A bale grabber's arm presses a round bale with three horizontal rails. This part is the middle one; the outer two are a single loop of 60 mm tube.

From the face of the root plate, on this rail's axis:
- The outer rails lie 425 mm above and below. Their axes run straight toward a corner 522 mm ahead, and turn there 53° inward on a 100 mm radius. The bale should meet all three alike.
- The loop's nose, an upright 60 mm tube, has its axis 856 mm ahead and 443 mm inward. The rail ends there.
- A 6 mm web crosses the rail 182 mm ahead, at 30° to it, through an opening 61 mm wide.
- The bale pushes outward with up to 5.2 kN, 650 mm ahead.
- Film must not be cut. The arm is welded and coated.
- 1,200 a year.

For the bale to meet three equal rails, this one takes the loop's outer diameter and its bend: 60 mm tube, turned once by 53° on a 100 mm radius. The same bending tool then serves both pieces.

The wall follows from the root, where the moment is 5.2 kN × 650 mm = 3.4 kN m. With 8 mm the section modulus is 15.1 cm³ and the stress 224 MPa, in S355 with a yield of 355. A 6 mm wall would see 270 MPa, too much for a seam that is loaded with every bale.

The root end is sawn square for a fillet all round. The other end is coped with a 30 mm radius, to sit against the upright nose tube. It stops 15 mm short of the nose's axis, which takes off the cope's two thin tips.

The part in OpenSCAD (millimetres):

```openscad
// Middle rail.

$fn = 192;

RAIL_D = 60;
RAIL_R = 100;
RAIL_WALL = 8;
STRAIGHT = 522;
KINK = 53;
LEG = 555;
NOSE = [STRAIGHT + LEG * cos(KINK), -LEG * sin(KINK)];
COPE_BACK = 15; // the middle rail ends so far short of the nose's axis

bend = RAIL_R * tan(KINK / 2); // from the kink to either end of its arc
eps = 0.01;

// solid rod along the rail's path, longer by extra at both ends
module rod(r, extra = 0) {
    translate([-extra, 0, 0])
        rotate([0, 90, 0])
            cylinder(r = r, h = STRAIGHT - bend + extra + eps);

    translate([STRAIGHT - bend, -RAIL_R, 0])
        rotate(90 - KINK)
            rotate_extrude(angle = KINK)
                translate([RAIL_R, 0])
                    circle(r = r);

    translate([STRAIGHT, 0, 0])
        rotate(-KINK)
            translate([bend - eps, 0, 0])
                rotate([0, 90, 0])
                    cylinder(r = r, h = LEG - COPE_BACK - bend + extra + eps);
}

difference() {
    rod(RAIL_D / 2);
    rod(RAIL_D / 2 - RAIL_WALL, extra = 1);

    // coped to the nose
    translate(NOSE)
        cylinder(d = RAIL_D, h = 2 * RAIL_D, center = true);
}
```
